On the outside of a robot's side wall, a slider must be drawn down to tension a drive belt. This part is the fixed anchor for the screw that does it.
- Datum: the point on the wall midway between two M4 threads, which lie level, 11 mm to either side. The part is held there by screws from outside.
- The tensioning screw is an M4 cap screw. It stands upright, 7.5 mm from the wall, in line with the datum. Its head bears on this part from below and its thread enters the slider above.
- The slider comes down to 12.8 mm above the datum.
- Pull of the screw: up to 550 N.
- A tyre turns 25 mm from the wall.
- Two a robot, so 200 a year, for dry indoor use.

Three straight holes and no other feature: a piece of 15 mm square bar is already the right shape. Its middle lies 7.5 mm from the wall, exactly where the tensioning screw runs, and its upper face is 7.5 above the datum, which leaves 5.3 to the slider at its lowest.

I saw it 34 mm long, so that 3.75 mm of metal remains outside each mounting hole. All three holes are 4.5 mm clearance holes; the threads are in the wall and the slider.

The 550 N bends the bar between its mounting screws, 22 mm apart: 550 x 22 / 4 = 3 N m on a section weakened by the middle hole gives about 8 MPa. Under the 7 mm screw head the pressure is 24 MPa. 6061 aluminium carries both easily, and anodising protects it. With 4 mm screw heads it stands 19 mm off the wall, clear of the tyre.

The part in CadQuery (millimetres):

```python
"""Jack block. The origin is the datum on the wall; y points up and z out of the wall."""

import cadquery as cq

CLEAR = {2.5: 2.6, 3: 3.4, 4: 4.5, 5: 5.5, 6: 6.6}  # holes for rivets and screws
JACK_BAR, JACK_LONG, JACK_BOLT = 15, 34, 11  # the fixed block from which a screw draws the idler down
BOTH = (-1, 1)

jack = (
    cq.Workplane("XY")
    .box(JACK_LONG, JACK_BAR, JACK_BAR, centered=(True, True, False))
    .faces(">Z")
    .workplane()
    .pushPoints([(s * JACK_BOLT, 0) for s in BOTH])
    .hole(CLEAR[4])
    .faces("<Y")
    .workplane(centerOption="CenterOfMass")
    .hole(CLEAR[4])
)

result = jack
```
